Two sleeved leads, 2.8 and 2.1 mm thick, run from a robotic thumb into the palm through a rotating aluminium carrier and the bronze wheel behind it. They flex each time the thumb rotates (60°) or swings (69°), and must not chafe on metal edges. Distances run back from the carrier's front face.
- Carrier: a 9 mm hole from 0 to 7.4 mm. The recess for a toothed sector breaks into its side, and leaves a gap there about 4 mm wide that runs up to 1.6 mm back from the front face.
- Wheel: a 9.3 mm hole in line with it, from 7.4 to 9.9 mm. The wheel is fitted after this part.
- The toothed sector sweeps close to the hole in front, and passes 0.33 mm from its edge at the gap, so nothing may stand out of the front face or reach the sector through the gap.
- The part must stay in place without anything added in the leads' way.
- 600 a year, dry and indoors.

Acetal is smooth and slippery, needs no grease, and is softer than either metal edge. The liner is a plain tube, drilled and bored on a lathe in one chucking.

It is 9.9 mm long, to cover both holes and end level with the front of the carrier and the back of the wheel. The outside is 9.06 mm, so it grips the carrier's hole by 0.06 mm and still passes the wheel's hole freely. A small taper at the rear end leads it in. At the gap in the hole's side the liner stands out by only 0.03 mm, and clears the sector by 0.3 mm.

The 7.4 mm bore takes the two sleeves side by side, 4.9 mm together, with room to move. The wall is 0.83 mm. Each mouth opens by 0.4 mm all round over its last 0.8 mm, so the leads bend over a flared edge.

The model, in CadQuery:

```python
"""Cable liner."""

import cadquery as cq

FRAME_Y = (-8.5, -4.5)
LEAD_IN = 0.35
BALL_AT = (20, -17, 99.5)
THUMB_RING, RING_FLANGE = (39, 37, 4.5), (41.5, 0.8)  # plain slewing bearing: seat, bore and length
RING_PLAY = 0.1  # hard anodising takes 0.025 of it each way, and pressing the ring up to 0.017 more across
RING_Y = FRAME_Y[1] - THUMB_RING[2] - 0.2
CARRIER_Z = BALL_AT[1] - FRAME_Y[1] - RING_PLAY, BALL_AT[1] - RING_Y + RING_FLANGE[1], -5.2  # rear face, shoulder, front face
CABLE_WAY = ((-11.5, 2.5), 9)
LINER_BORE = 7.4
LINER_GRIP = 0.06
WHEEL_FLOOR = 2.5

LINER_L = CARRIER_Z[2] - CARRIER_Z[0] + WHEEL_FLOOR


def liner_profile():
    outer, inner = (CABLE_WAY[1] + LINER_GRIP) / 2, LINER_BORE / 2
    return [(inner + 0.4, 0), (outer, 0), (outer, LINER_L - LEAD_IN), (outer - 0.1, LINER_L), (inner + 0.4, LINER_L), (inner, LINER_L - 0.8), (inner, 0.8)]


def make_cable_liner():
    """Keeps the thumb's leads off the edges of carrier and wheel."""
    return cq.Workplane("XZ").polyline(liner_profile()).close().revolve(360, (0, 0), (0, 1))


result = make_cable_liner()
```
